- Job: floor of the fixed head above a swinging broom. It holds the rod that locks the broom's angle, and the pin that ends its swing.
- Datum: the swing axis; x to the left, y to the rear.
- An upright sleeve with a 66 mm spigot stands on the axis.
- The 9.5 mm locking rod drops through at (-146, -53), with up to 4,700 N sideways.
- A 10 mm stop pin is pressed in at (-128, 0).
- On top stand a 5 mm side plate at x = 150 to 155, a sheet wall along x = -58 and y = 70, and a 76 mm wide drawbar from y = 8 rearward, which carries the broom's weight.
- The turning plate below leaves 3 mm.
- Grit and snow get into the head.
- 12 a year.

The drawbar carries the broom, so this plate has to locate things and hold the lock. A flat laser-cut plate does both, and its holes set the lock's radius without a drilling jig.

The rod's 4,700 N sets the thickness. In 6.35 mm S235 it bears with 4,700 / (9.5 × 6.35) = 78 MPa, so the hole won't wear oval soon. The hole is 10 mm, an easy drop for the rod in dirt. The stop pin's hole is reamed to 10 mm for the press fit.

The outline is a plain 324 × 140 mm rectangle. It reaches 4 mm past the side plate, for a weld, and 19 mm past the rod's centre. The 66.3 mm hole centres the sleeve for welding. A window of 84 × 100 mm lets grit fall out instead of packing round the drive.

CAD program (FreeCAD, mm):

```python
"""Head base."""

import math
import FreeCAD as App
import Part
from FreeCAD import Vector

T5 = 4.76
T6 = 6.35
SLIP = 0.3  # play of a laser-cut hole round what is welded into it
INDEX_R = 155
INDEX_AT = 200
LATCH_HOLE = 10
STOP_R, STOP_D = 128, 10
HEAD_Y = 70
HEAD_LEFT = 150


def polar(radius, degrees):
    return radius * math.cos(math.radians(degrees)), radius * math.sin(math.radians(degrees))


def rounded_plate(x, y, length, width, radius):
    """Plate of thickness T6 centred on x, y, with its upright edges rounded."""
    box = Part.makeBox(length, width, T6, Vector(x - length / 2, y - width / 2, 0))
    upright = [e for e in box.Edges if e.BoundBox.ZLength > T6 / 2]
    return box.makeFillet(radius, upright)


LATCH = polar(INDEX_R, INDEX_AT)

part = rounded_plate(-3, 0, 2 * (HEAD_LEFT + T5 + 7), 2 * HEAD_Y, 4)
part = part.cut(Part.makeCylinder((66 + SLIP) / 2, T6))
part = part.cut(Part.makeCylinder(LATCH_HOLE / 2, T6, Vector(*LATCH, 0)))
part = part.cut(rounded_plate(94, 0, 84, 100, 10))  # lets grit out of the shroud
part = part.cut(Part.makeCylinder(STOP_D / 2, T6, Vector(-STOP_R, 0, 0)))

result = part
Part.show(result)
```
